- Last gear of a small reducer; it halves the speed of a 15-tooth pinion and turns the output shaft.
- Pinion: module 0.6, 20° pressure angle, profile shift +0.3, axis 13.5 mm away.
- Datum z = 0: the shaft's collar, 8.5 mm across, which this gear is pushed up against from behind.
- Pinion teeth from z 0.7 to -3.5. Directly behind them, on the same axis, turns a wheel of 15.7 mm tip diameter, z -3.5 to -6.0.
- Shaft: 6.05 mm knurl, z 0 to -6.
- Torque 95 N mm running, 0.4 N m in a jam, both directions. The shaft takes all thrust.
- Greased; 100,000 a year.

A 2:1 step from 15 teeth needs 30. The pinion is shifted by +0.3, so this gear gets -0.3 and the centres stay at 13.5 mm. Its tips are then 18.84 mm across and would run into the wheel behind the pinion, so the teeth are only 3 mm wide and stop 0.5 mm short of it.

A jam puts 400/9 = 44 N on a tooth: 44/(3 × 0.6 × 0.3) is about 82 MPa, easy for hardened and tempered C45.

Three millimetres is a short grip for a press fit, so a hub continues to the full 6 mm of the knurl. At 10 mm diameter it clears the neighbouring wheel by 0.65 mm. Face and bore are turned in one chucking, the teeth hobbed, and the bore ground to 6 mm after hardening. A 0.3 mm chamfer at the collar end leads the gear onto the knurl.

CAD program (CadQuery, mm):

```python
"""Output gear. Here z = 0 is the hub's rear end; the face against the shaft's collar, the brief's datum, is at z = 6."""

from math import acos, cos, degrees, pi, radians, sin, tan
import cadquery as cq

PRESSURE_ANGLE = 20
BACKLASH = 0.03
COARSE = 0.6
GEAR_TEETH = 30
SHIFT = 0.3
LEAD_IN = 0.3
FRONT_BORE = 6
OUTPUT_W, OUTPUT_L, OUTPUT_HUB_D = 3, 6, 10


def polar(radius, angle):
    return radius * cos(radians(angle)), radius * sin(radians(angle))


def tip_diameter(module, teeth, shift=0):
    return module * (teeth + 2 + 2 * shift)


def gear_outline(module, teeth, shift=0):
    """Involute teeth with rounded roots; the first tooth lies on +x."""
    alpha, pitch_r = radians(PRESSURE_ANGLE), module * teeth / 2
    base_r, tip_r = pitch_r * cos(alpha), tip_diameter(module, teeth, shift) / 2
    root_r = tip_r - 2.25 * module
    thickness = module * (pi / 2 + 2 * shift * tan(alpha)) - BACKLASH

    def half_tooth(r):
        pressure = acos(min(1, base_r / r))
        return degrees(thickness / (2 * pitch_r) + tan(alpha) - alpha - tan(pressure) + pressure)

    radii = [root_r + module * height for height in (0.25, 0.6, 1, 1.6, 2.25)]
    outline = cq.Workplane("XY").moveTo(*polar(radii[0], -half_tooth(radii[0])))
    for n in range(teeth):
        at, step = 360 * n / teeth, 360 / teeth
        rising = [polar(r, at - half_tooth(r)) for r in radii]
        falling = [polar(r, at + half_tooth(r)) for r in reversed(radii)]
        outline = (
            outline.spline(rising[1:], includeCurrent=True)
            .threePointArc(polar(tip_r, at), falling[0])
            .spline(falling[1:], includeCurrent=True)
            .threePointArc(polar(root_r, at + step / 2), polar(radii[0], at + step - half_tooth(radii[0])))
        )
    return outline.close()


teeth = (
    gear_outline(COARSE, GEAR_TEETH, -SHIFT)
    .extrude(OUTPUT_W)
    .translate((0, 0, OUTPUT_L - OUTPUT_W))
)
gear = (
    cq.Workplane("XY")
    .circle(OUTPUT_HUB_D / 2)
    .extrude(OUTPUT_L)
    .union(teeth)
    .faces(">Z")
    .workplane()
    .cskHole(FRONT_BORE, FRONT_BORE + 2 * LEAD_IN, 90)
)

result = gear
```
